A strapped battery must not slide on the metal top deck of a small quadcopter. This piece lies between them. Origin on the deck's centre line, y rearward, mm.

- The deck is 25.4 wide and free for the mat from y -20 to 64. Behind y 44 it narrows, to 18 at y 64.
- Leave the deck's triangular openings open. On the centre line: (±8.4, 18) (0, 1.5); (±6.8, 26) (0, 34); (±6.8, 47.3) (0, 40); (±8.4, -19) (0, -4). On each side: (8.6, -12) (8.6, 9.5) (3.2, -1.2); (8.6, 29.5) (8.6, 44) (2.8, 37). Corner radius 1.
- Leave the tail opening free too: (±5, 54) (±4.2, 66).
- Screw heads at (±8.3, 22.5) are 3.5 across and 1.3 high. The pack must not rest on them.
- Pack: 210 g, pressing with up to 18 N.
- Yearly need: 1,000.

Grip calls for rubber, and a tread is easiest to press: the mould's cavity forms pattern, rim and windows in one shot, against a flat core. The flat back takes an adhesive film.

Thickness follows from the screw heads. They are 1.3 mm high, so the mat is 1.5 mm and the pack lies on rubber. Round each head is a 4.4 mm hole, 0.45 mm clear all round.

Two sets of grooves cross at 45° to the flight direction. They are 0.5 mm wide and 0.4 mm deep at a 1.6 mm pitch, which leaves diamonds 1.1 mm across that hold both along and across the aircraft. Under the grooves 1.1 mm of rubber remains.

The windows repeat the deck's openings, since rubber there would add mass without support. The front and rear ends are notched for the same reason.

CAD program (FreeCAD, mm):

```python
"""Battery mat."""

import math
import FreeCAD as App
import Part
from FreeCAD import Vector

MAT_T = 1.5
MID_POST = (8.3, 22.5)
TRUSS = [[(-8.4, 18, 1), (0, 1.5, 1), (8.4, 18, 1)], [(-6.8, 26, 1), (6.8, 26, 1), (0, 34, 1)], [(-6.8, 47.3, 1), (0, 40, 1), (6.8, 47.3, 1)]]
TRUSS_SIDE = [[(8.6, -12, 1), (8.6, 9.5, 1), (3.2, -1.2, 1)], [(8.6, 29.5, 1), (8.6, 44, 1), (2.8, 37, 1)]]
MAT_OUTLINE = [(0, -4, 1), (8.2, -19, 1.2), (12.7, -19, 2.5), (12.7, 44, 30), (9.2, 63.5, 1.5), (4.4, 63.5, 1), (5, 54, 1.5)]
MAT_HOLE, TREAD_PITCH, TREAD_COUNT, TREAD_W, TREAD_DEPTH = 4.4, 1.6, 50, 0.5, 0.4


def rounded(corners):
    """A flat outline through corners (x, y, radius)."""
    points, turns, edges = [Vector(x, y, 0) for x, y, _ in corners], [], []
    for k, (p, (_, _, r)) in enumerate(zip(points, corners)):
        a, b = (points[k - 1] - p).normalize(), (points[(k + 1) % len(points)] - p).normalize()
        half = a.getAngle(b) / 2
        run = r / math.tan(half)
        turns.append((p + a * run, p + (a + b).normalize() * (r / math.sin(half) - r), p + b * run, b))
    for (start, middle, end, way), following in zip(turns, turns[1:] + turns[:1]):
        if (end - start).Length > 1e-6:
            edges.append(Part.Arc(start, middle, end).toShape())
        straight = (following[0] - end).dot(way)
        assert straight > -1e-6, f"the radii at {end} overlap"
        if straight > 1e-6:
            edges.append(Part.LineSegment(end, following[0]).toShape())
    return Part.Face(Part.Wire(edges))


def flipped(corners):
    return [(-x, y, r) for x, y, r in reversed(corners)]


def whole(half):
    """A symmetric outline from its half on +x."""
    return half + [c for c in flipped(half) if c[0]]


def pair(x, y):
    return [(x, y), (-x, y)]


def windows(middle, sides=()):
    return [rounded(w) for w in [*middle, *sides, *map(flipped, sides)]]


mat = rounded(whole(MAT_OUTLINE)).extrude(Vector(0, 0, MAT_T))
openings = [w.extrude(Vector(0, 0, MAT_T)) for w in windows(TRUSS, TRUSS_SIDE)]
openings += [Part.makeCylinder(MAT_HOLE / 2, MAT_T, Vector(x, y, 0)) for x, y in pair(*MID_POST)]
mat = mat.cut(openings)

tread_l = TREAD_PITCH * TREAD_COUNT
for angle in (45, -45):                                 # the diamond tread
    place = App.Placement(Vector(0, MID_POST[1], MAT_T), App.Rotation(Vector(0, 0, 1), angle))
    grooves = []
    for i in range(TREAD_COUNT):
        y = (i - (TREAD_COUNT - 1) / 2) * TREAD_PITCH
        groove = Part.makeBox(tread_l, TREAD_W, 2 * TREAD_DEPTH, Vector(-tread_l / 2, y - TREAD_W / 2, -TREAD_DEPTH))
        grooves.append(groove.transformed(place.toMatrix()))
    mat = mat.cut(grooves)

result = mat.removeSplitter()
Part.show(result)
```
